- Turns an encoder's hub from a motor's shaft without backlash, while the two may stand slightly off line and move lengthwise.
- The end faces of shaft and hub are 2.1 mm apart. Each has a slot 3 mm wide and 3.3 mm deep across it, the two at 90° to each other. Both walls of each slot have a 0.5 mm chamfer at the mouth. The shaft's end is 14 mm across, the hub's 8 mm.
- It must float 0.3 mm lengthwise each way.
- Play is taken up by one bowed steel strip in each slot, pressing on one wall with about 6 N. As fitted it is 14.03 mm long, 1.89 mm high at the crown and 2.9 mm wide. It must stay in the coupler before assembly.
- Torque 0.01 N m, up to 3000 rpm, 95 °C, greased.
- Room: a 22 mm bore around it; on the hub's side, 17 mm from 3.2 mm beyond the middle of the gap.
- 30,000 a year.

This is the cross of an Oldham coupling: a disc with a tongue on each face, at right angles. The steel strips do the springing, so the moulding can be rigid. PPS with 40% glass stays stiff enough at 95 °C.

The disc is 1.5 mm thick, which leaves 0.3 mm to each end face, and 17 mm across. Each tongue is 2.9 mm wide in the 3 mm slot. It is 3.2 mm high and normally enters 2.9 mm, so even at full float it stays 0.1 mm off the slot's floor.

One flank is solid and drives. Behind it is a pocket 14.4 mm long for the 14.03 mm strip, which makes the tongue 16 mm long. On the hub's side that clears the 17 mm bore by about 0.5 mm. A 0.8 mm lip over each end of the pocket keeps the strip in, and its crown comes out through the 7 mm between them.

Both pockets open along the axis, so each half of the mould cores its own and no slides are needed. Inner corners have 0.3 mm radii.

CAD program (CadQuery, mm):

```python
"""Coupler. The Oldham coupling's cross: one tongue slides in the shaft's slot, the other in the hub's.

The origin is on the axis, in the disc's face on the shaft's side, 0.75 before the middle of the gap; z points to the hub.
"""

import math
import cadquery as cq

COUPLER_D = 17
COUPLER_T = 1.5
DRIVE_SLOT_W = 3
TONGUE_L, TONGUE_H, TONGUE_PLAY, TONGUE_CORNER_R, TONGUE_BLEND, TONGUE_EDGE = 16, 3.2, 0.1, 1, 0.3, 0.2  # flank and pocket are held within 0.05
LIP_T, LIP_MOUTH = 0.8, 7  # two lips keep a leaf in its tongue until the slot presses it clear of them
LEAF_T = 0.25
LEAF_SPAN = 12.8
LEAF_R = 1
LEAF_SLOPE = 15


def lean(height, angle):
    return height * math.tan(math.radians(angle))


def polar(radius, angle):
    return radius * math.cos(math.radians(angle)), radius * math.sin(math.radians(angle))


LEAF_MID_R = LEAF_R + LEAF_T / 2
LEAF_LEG = LEAF_SPAN / 2 / math.cos(math.radians(LEAF_SLOPE)) - 2 * lean(LEAF_MID_R, LEAF_SLOPE)
LEAF_H = polar(LEAF_LEG + 2 * lean(LEAF_MID_R, LEAF_SLOPE / 2), LEAF_SLOPE)[1] + LEAF_T
LEAF_FLOOR = DRIVE_SLOT_W / 2 - LEAF_H
TONGUE_ROOTS = [
    cq.Plane(origin=(0, 0, 0), xDir=(0, 1, 0), normal=(0, 0, -1)),
    cq.Plane(origin=(0, 0, COUPLER_T), xDir=(1, 0, 0), normal=(0, 0, 1)),
]


def tongue_outline():
    """A solid flank that drives, and behind it the leaf's pocket, with a lip over each end."""
    face = DRIVE_SLOT_W / 2 - TONGUE_PLAY
    end, pocket, mouth = TONGUE_L / 2, TONGUE_L / 2 - LIP_T, LIP_MOUTH / 2
    right = [
        (end, -DRIVE_SLOT_W / 2),
        (end, face),
        (mouth, face),
        (mouth, face - LIP_T),
        (pocket, face - LIP_T),
        (pocket, LEAF_FLOOR),
    ]
    left = [(-x, y) for x, y in reversed(right)]
    return (
        cq.Sketch()
        .polygon(right + left + right[:1])
        .vertices("not (<X or >X)")
        .fillet(TONGUE_BLEND)
        .reset()
        .vertices("<X or >X")
        .fillet(TONGUE_CORNER_R)
        .reset()
    )


coupler = cq.Workplane("XY").circle(COUPLER_D / 2).extrude(COUPLER_T)
for root in TONGUE_ROOTS:
    coupler = coupler.union(cq.Workplane(root).placeSketch(tongue_outline()).extrude(TONGUE_H))

# the tongues' roots; the disc's own rims are longer than any of their edges
coupler = (
    coupler.faces("|Z")
    .edges("not (<Z or >Z)")
    .filter(lambda edge: edge.Length() < TONGUE_L)
    .fillet(TONGUE_BLEND)
)
coupler = coupler.faces("<Z or >Z").edges().chamfer(TONGUE_EDGE)

result = coupler
```
